In a guitar tuning machine, this wheel turns the string post and must hold the string's pull.
- Mating worm: steel, single-start, left-handed, module 0.5, 20° pressure angle, pitch diameter 5 mm, lead angle 5.74°, outside diameter 6 mm. The axes cross at 90°, 7.02 mm apart.
- Ratio 18:1, with about 0.05 mm of backlash.
- Post: 4.95 mm round with two flats 3.78 mm apart, 3.4 mm long from the step on which the wheel seats. A screw with a 6 mm washer clamps the wheel against that step and must not bottom on the post.
- The pocket is 10.4 mm across at its narrowest, with 3.9 mm of length for the wheel under its screw.
- Torque from the string: up to 0.39 N m, either way round.
- Packed in grease for life.
- Yearly need: 600,000.

Eighteen teeth on a single-start worm give the ratio, and are enough to avoid undercutting at 20°. The pitch diameter is 9.05 mm, so the teeth carry 390/4.52 = 86 N.

Brass C360 runs well against a greased steel worm and machines quickly. The blank is turned from bar, its hole broached, and the teeth hobbed on an arbor through that hole. A flat disc without a hub leaves the hob a clear path. The teeth are cut straight through at the worm's lead angle, without a throat. Contact therefore starts as a point and has to bed in, which will add some backlash.

The outside diameter of 10 mm leaves 0.2 mm all round in the pocket. The width of 3.6 mm is 0.2 mm more than the post's flats, so the washer presses on brass and not on the post's end. The hole, 5.0 mm round and 3.8 mm across flats, slides over the post.

The model, in FreeCAD:

```python
"""Worm wheel."""

from math import acos, asin, cos, degrees, pi, radians, sin, sqrt, tan
import FreeCAD as App
import Part
from FreeCAD import Vector

MODULE, TEETH, PRESSURE_ANGLE, BACKLASH = 0.5, 18, 20, 0.05
WORM_PITCH_D = 5
WHEEL_D, WHEEL_W = 10, 3.6
TOOTH_FOOT = 1.25 * MODULE
LEAD_ANGLE = degrees(asin(MODULE / WORM_PITCH_D))
LEAD = pi * MODULE / cos(radians(LEAD_ANGLE))
WHEEL_PITCH_D = TEETH * LEAD / pi
WHEEL_LEAD = pi * WHEEL_PITCH_D / tan(radians(LEAD_ANGLE))
ROOT_R = 0.2
POST_BORE = 5
POST_FLATS = 3.8


def line(a, b):
    return Part.LineSegment(a, b).toShape()


def arc(a, b, c):
    return Part.Arc(a, b, c).toShape()


def double_d(d, flats, z):
    x, y = sqrt(d**2 - flats**2) / 2, flats / 2
    return Part.Face(Part.Wire([
        line(Vector(-x, -y, z), Vector(x, -y, z)),
        arc(Vector(x, -y, z), Vector(d / 2, 0, z), Vector(x, y, z)),
        line(Vector(x, y, z), Vector(-x, y, z)),
        arc(Vector(-x, y, z), Vector(-d / 2, 0, z), Vector(-x, -y, z)),
    ]))


def polar(r, angle):
    return Vector(r * cos(angle), r * sin(angle), 0)


def tooth_flank(r, side, axis):
    """The point at radius r on the involute flank of the tooth that lies along the angle axis."""
    involute = lambda radius: tan(a := acos(min(base / radius, 1))) - a
    base = WHEEL_PITCH_D / 2 * cos(radians(PRESSURE_ANGLE))
    half = (LEAD / 2 - BACKLASH) / WHEEL_PITCH_D + involute(WHEEL_PITCH_D / 2) - involute(r)
    return polar(r, axis + side * half)


def root_fillet(side, axis):
    """The upper end, middle and lower end of the fillet between a tooth's radial foot and the root circle."""
    upper = tooth_flank(sqrt((root + ROOT_R) ** 2 - ROOT_R**2), side, axis)
    centre = upper + Vector(-upper.y, upper.x, 0).normalize() * (side * ROOT_R)
    lower = centre * (root / (root + ROOT_R))
    halfway = centre + ((upper + lower) * 0.5 - centre).normalize() * ROOT_R
    return upper, halfway, lower


# Helical teeth, hobbed straight through: the worm beds its own throat into them as the gears are run in
pitch, tip = WHEEL_PITCH_D / 2, WHEEL_D / 2
root, base, twist = pitch - TOOTH_FOOT, pitch * cos(radians(PRESSURE_ANGLE)), -360 * WHEEL_W / WHEEL_LEAD
middle = (base + tip) / 2
start, step = radians(-twist / 2), 2 * pi / TEETH

edges = []
for i in range(TEETH):
    axis = start + i * step
    foot = root_fillet(-1, axis)
    far_foot = root_fillet(1, axis)
    next_foot = root_fillet(-1, axis + step)
    edges += [
        line(foot[0], tooth_flank(base, -1, axis)),
        arc(tooth_flank(base, -1, axis), tooth_flank(middle, -1, axis), tooth_flank(tip, -1, axis)),
        line(tooth_flank(tip, -1, axis), tooth_flank(tip, 1, axis)),
        arc(tooth_flank(tip, 1, axis), tooth_flank(middle, 1, axis), tooth_flank(base, 1, axis)),
        line(tooth_flank(base, 1, axis), far_foot[0]),
        arc(*far_foot),
        arc(far_foot[2], polar(root, axis + step / 2), next_foot[2]),
        arc(next_foot[2], next_foot[1], next_foot[0]),
    ]
outline = Part.Wire(edges)

# Bottom, middle and top sections, turned along the helix
sections = [
    outline.rotated(Vector(0, 0, 0), Vector(0, 0, 1), t * twist).translated(Vector(0, 0, (t - 0.5) * WHEEL_W))
    for t in (0, 0.5, 1)
]
wheel = Part.makeLoft(sections, True, False)
bore = double_d(POST_BORE, POST_FLATS, -WHEEL_W).extrude(Vector(0, 0, 2 * WHEEL_W))
wheel = wheel.cut(bore)

result = wheel
Part.show(result)
```
